This plate locates the indexer, the screwdriving head and the unloading arm of a screw machine. Datum: top face, middle of the cabinet's front; x right, y rearward.
- Frame, 650 wide: M8 threads at (±305; 20, 215, 520). Posts start at y 548.
- Indexer below, 26 kg with its motor: 110 spigot at (0, 222); M8 at (±62; 155, 329); 6 mm dowels at (-62, 182), (62, 302).
- A dial sweeps 2 mm above, radius 247.
- 25 mm columns at (±90, 495), with M10 screws from below.
- M12 x 1 support screw at (0, 372).
- M12 post screws at (-270; 230, 270). Arm's M8 screws at (245, 289; 425, 461). Console's M5 screws at (±185; -50, -66). Earth screw M5 at (160, 532).
- Cable bushes, 30 mm, at (±215, 517).
- A jam pushes 1,400 N down at the support screw and pulls the columns up equally. Operators lean on the front edge with 500 N.
- 40 a year.

The dial passes 2 mm above the indexer's screws, so these must sink flush. Their heads need 8 mm; a 12 mm plate leaves 4 mm under them. The frame's screws are sunk in the same way. Steel also gives the arm's M8 threads a firm hold at that thickness.

A jam makes a couple of 1,400 x 0.123 = 172 N m. Carried by a strip only 300 mm wide, it gives 24 MPa.

Ground plate is laser-cut, drilled in a jig, milled and plated. The round dowel hole is reamed, and it and the slot are plugged during plating: an m6 dowel may have only 0.008 mm of play in them, and a coat of 0.005 mm on each wall would take 0.010 mm. The columns stand in 25 mm seats, 5 deep, which place them. The spigot hole is 111 mm and only clears. One 6.02 mm hole locates the indexer, and a slot of that width, pointing at the first dowel, clocks it. Two round holes would fight over any error in pitch.

The front edge reaches y -82, past the console's screws, and its corners are cut back 16 mm for the operator's hips. The rear edge stops 1 mm short of the posts.

The model, in FreeCAD:

```python
"""Table. Origin on the top face, over the middle of the cabinet's front."""

import FreeCAD as App
import Part
from FreeCAD import Vector

BACK, UP = Vector(0, 1, 0), Vector(0, 0, 1)
DOWN = Vector(0, 0, -1)
SIDES = (-1, 1)


def grid(dx, dy, x=0.0, y=0.0):
    """The four corners of a rectangle about (x, y)."""
    return [Vector(x + i * dx / 2, y + k * dy / 2, 0) for i in SIDES for k in SIDES]


CLEAR = {3: 3.4, 4: 4.5, 5: 5.5, 6: 6.6, 8: 9, 10: 11, 12: 13}
COUNTERBORE = {3: 6.5, 4: 8, 5: 9.5, 6: 11, 8: 14}
DOWEL_SLIP = 6.02  # reamer that slips over a 6 mm dowel
DOWEL_PLAY = 1  # each way along a slot of that width
BAR = 40
HALF = BAR / 2
WIDTH = 650
TABLE_T = 12
SIDE_X = WIDTH / 2
POST_X = SIDE_X - HALF
TOWER_Y = 568
GAP = 1
CONSOLE_Y = -38
CONSOLE_BOLTS = grid(370, 16, y=-20)
TABLE_YS, TABLE_CLIP = (-82, TOWER_Y - HALF - GAP), 16
TABLE_BOLT_YS = (HALF, 215, 520)
TABLE_WAYS, TABLE_WAY_D, TABLE_EARTH_AT = [Vector(s * 215, 517, 0) for s in SIDES], 30, Vector(160, 532, 0)  # cable ways and earth screw
DIAL_Y = 222
STATION_R = 150
SENSOR_POST_AT = Vector(-270, 250, 0)
INDEXER_SPIGOT = 110
INDEXER_BOLTS = grid(124, 174, y=20)
INDEXER_DOWELS = [Vector(-62, -40, 0), Vector(62, 80, 0)]
LOCATING_DOWEL, CLOCKING_DOWEL = [d + BACK * DIAL_Y for d in INDEXER_DOWELS]
SLOT_WAY = (CLOCKING_DOWEL - LOCATING_DOWEL).normalize()
TABLE_SLOT = [CLOCKING_DOWEL + SLOT_WAY * (s * DOWEL_PLAY) for s in SIDES]
ANVIL_THREAD = (12, 1, 28)
SPINDLE_Y = DIAL_Y + STATION_R
COLUMN_D = 25
COLUMN_X = 90
COLUMN_BACK = 123
COLUMN_SEAT = 5
COLUMN_Y = SPINDLE_Y + COLUMN_BACK
ARM_POST_AT = Vector(279, 385, 0)
ARM_FOOT_BOLTS = grid(44, 36, x=-12, y=58)


def holes(part, d, starts, depth):
    """The part with holes sunk from its top face."""
    return part.cut([Part.makeCylinder(d / 2, depth, p, DOWN) for p in starts])


def counterbored(part, m, starts, depth, sink):
    part = holes(part, CLEAR[m], starts, depth)
    return holes(part, COUNTERBORE[m], starts, sink)


def prism(points, span):
    corners = [Vector(x, y, span[0]) for x, y in points]
    face = Part.Face(Part.makePolygon(corners + corners[:1]))
    return face.extrude(UP * (span[1] - span[0]))


def oblong(a, b, width, span):
    """A round-ended slot between two centres."""
    a, b = a + UP * span[0], b + UP * span[0]
    end = (b - a).normalize() * (width / 2)
    side = Vector(-end.y, end.x, 0)
    wire = Part.Wire([
        Part.LineSegment(a - side, b - side).toShape(),
        Part.Arc(b - side, b + end, b + side).toShape(),
        Part.LineSegment(b + side, a + side).toShape(),
        Part.Arc(a + side, a - end, a - side).toShape(),
    ])
    return Part.Face(wire).extrude(UP * (span[1] - span[0]))


(y0, y1), c = TABLE_YS, TABLE_CLIP
columns = [Vector(s * COLUMN_X, COLUMN_Y, 0) for s in SIDES]

p = prism([(c - SIDE_X, y0), (SIDE_X - c, y0), (SIDE_X, y0 + c), (SIDE_X, y1), (-SIDE_X, y1), (-SIDE_X, y0 + c)], (-TABLE_T, 0))
p = holes(p, INDEXER_SPIGOT + 1, [Vector(0, DIAL_Y, 0)], TABLE_T)
p = holes(p, TABLE_WAY_D, TABLE_WAYS, TABLE_T)
p = counterbored(p, 8, [Vector(s * POST_X, y, 0) for s in SIDES for y in TABLE_BOLT_YS], TABLE_T, 8)
p = counterbored(p, 8, [b + BACK * DIAL_Y for b in INDEXER_BOLTS], TABLE_T, 8)
p = holes(p, DOWEL_SLIP, [LOCATING_DOWEL], TABLE_T)
p = p.cut(oblong(*TABLE_SLOT, DOWEL_SLIP, (-TABLE_T, 0)))
p = holes(p, COLUMN_D, columns, COLUMN_SEAT)
p = holes(p, CLEAR[10], columns, TABLE_T)
p = holes(p, ANVIL_THREAD[0], [Vector(0, SPINDLE_Y, 0)], TABLE_T)
p = holes(p, CLEAR[12], [SENSOR_POST_AT + BACK * (s * HALF) for s in SIDES], TABLE_T)
p = holes(p, 8, [b + ARM_POST_AT for b in ARM_FOOT_BOLTS], TABLE_T)
p = holes(p, 5, [TABLE_EARTH_AT, *(b + BACK * CONSOLE_Y for b in CONSOLE_BOLTS)], TABLE_T)

result = p
Part.show(result)
```
